- Supports the upper end of a column of disc springs on a narrower sleeve, in a drive that hangs from a crane rail.
- Sleeve: 25.05 mm outside and 19 mm inside at its lower end, on which the part sits. It must stay there when the springs are slack.
- Springs: hardened discs, 35.5 mm outside and 18.3 inside. The first one bears with its outer rim, 3 mm below the sleeve's end.
- A guide tube of 18 mm slides up and down through the middle.
- A wall of the frame stands 22 mm from the common axis.
- Force: 1,400 N, changing as the trolley rides over uneven rail.
- Greased once a year; open to dust, -15 to +40 °C.
- 1,500 pieces a year, fitted with a bench press.

The spring's rim presses about 5 mm outside the sleeve that has to carry it, so a thin washer would dish. This ring is 3 mm thick under the sleeve and 6 mm outside it, where it reaches up round the sleeve as a cup. That adds stiffness where the force comes in and takes no length from the springs.

The cup is 25 mm wide and 3 mm deep. On the 25.05 mm sleeve it is a firm press fit, so the ring stays central and does not drop when the springs are slackened.

Outside it is 37 mm, and 3.5 mm remain to the frame's wall. A ring of 35.5 mm, like the discs, would support their rims only while they are centred: the tube has 0.5 mm of play in the ring and the discs 0.3 mm on the tube, so a disc can stand 0.4 mm aside and would hang over the ring's edge. At 37 mm the ring reaches 0.75 mm beyond a centred disc, and still 0.35 mm beyond one that stands aside. The 18.5 mm hole lets the guide tube slide with 0.5 mm of play.

A hardened rim that moves under load would wear a groove in mild steel. I therefore turn the ring from 42CrMo4 bar that is already tempered; it needs no heat treatment afterwards and keeps its fit.

The part in CadQuery (millimetres):

```python
"""Upper seat. A cup on the sleeve's end, which lies at z = 0; z counts downward in the drive, so the cup opens upward there."""

import cadquery as cq

ROD_PLAY = 0.5
SPRING_SLEEVE_D = 25
SEAT_T = 3
SEAT_EDGE = 1
SEAT_CUP = 3
GUIDE_D = 18
SEAT_D = 37  # the discs, 35.5 outside, can stand 0.4 aside

seat = (
    cq.Workplane("XY")
    .workplane(offset=-SEAT_CUP)
    .circle(SEAT_D / 2)
    .extrude(SEAT_CUP + SEAT_T)
    .edges("<Z")
    .chamfer(SEAT_EDGE)
    .faces("<Z")
    .workplane()
    .cboreHole(GUIDE_D + ROD_PLAY, SPRING_SLEEVE_D, SEAT_CUP)
)

result = seat
```
